To lock a reclining chair, the sitter turns an M6 × 45 hexagon screw under each armrest by hand, with 2.5 N m, and this piece is the grip on that screw. The screw's axis is horizontal and points outboard; its head is 10 mm across flats and 4 mm high, the grip bears on an 18 mm washer, and the far face of the nut lies 26.3 mm inboard of the washer's outer face. The armrest's lowest point passes 31 mm above the axis, up to 60 mm is free outboard of the washer, and 200,000 are wanted a year for outdoor use.

At 50 mm across, the grip needs 2.5 N m / 0.05 m = 50 N at opposite lobes, which a hand can give, and it passes 6 mm below the armrest. Six lobes keep wet fingers from slipping.

Glass-filled nylon is moulded straight over the screw's head, so the hexagon carries the torque and nothing can work loose. The head's underside sits 15.5 mm from the washer. That leaves 29.5 mm of screw, about 3 mm more than it takes to fill the nut.

The grip is a shell with 2.5 mm walls, open toward the chair, and begins 10 mm out from the washer to leave room for fingertips. A central hub takes the clamping force. At 2.5 N m the screw pulls with roughly 2.1 kN, and the hub's 13 mm end face carries it at about 20 MPa.

The model, in CadQuery:

```python
"""Knob. Moulded over the lock bolt's head; its hub bears on z = 0."""

import math

import cadquery as cq

KNOB_D, KNOB_H, KNOB_GRIP, KNOB_LOBES, KNOB_WALL = 50, 22, 12, 6, 2.5
LOCK_BOLT = 6
LOCK_BOLT_L = 45
LOCK_HEAD = 4
LOCK_AF = 10
KNOB_SHANK = KNOB_H - KNOB_WALL - LOCK_HEAD


def star(inset, z):
    return (
        cq.Sketch()
        .circle(KNOB_D / 2 - inset)
        .parray(KNOB_D * 0.52, 0, 360, KNOB_LOBES)
        .circle(KNOB_D * 0.15 + inset, mode="s")
        .reset()
        .vertices()
        .fillet(4 - inset)
        .reset()
        .moved(cq.Location(cq.Vector(0, 0, z)))
    )


def grip(inset):
    draft = 0.3
    return (
        cq.Workplane("XY")
        .placeSketch(
            star(inset, KNOB_H - KNOB_GRIP),
            star(inset + draft, KNOB_H - inset),
        )
        .loft(ruled=True)
    )


def make_lock_bolt():
    head = (
        cq.Workplane("XY")
        .polygon(6, LOCK_AF / math.cos(math.pi / 6))
        .extrude(LOCK_HEAD)
    )
    shank = cq.Workplane("XY").circle(LOCK_BOLT / 2).extrude(-LOCK_BOLT_L)
    return head.union(shank)


hub = (
    cq.Workplane("XZ")
    .polyline([(0, 0), (6.5, 0), (8.5, KNOB_H - 1), (0, KNOB_H - 1)])
    .close()
    .revolve(360, (0, 0, 0), (0, 1, 0))
)

result = (
    grip(0)
    .cut(grip(KNOB_WALL))
    .faces(">Z")
    .edges()
    .fillet(2)
    .union(hub)
    .cut(make_lock_bolt().translate((0, 0, KNOB_SHANK)))
)
```
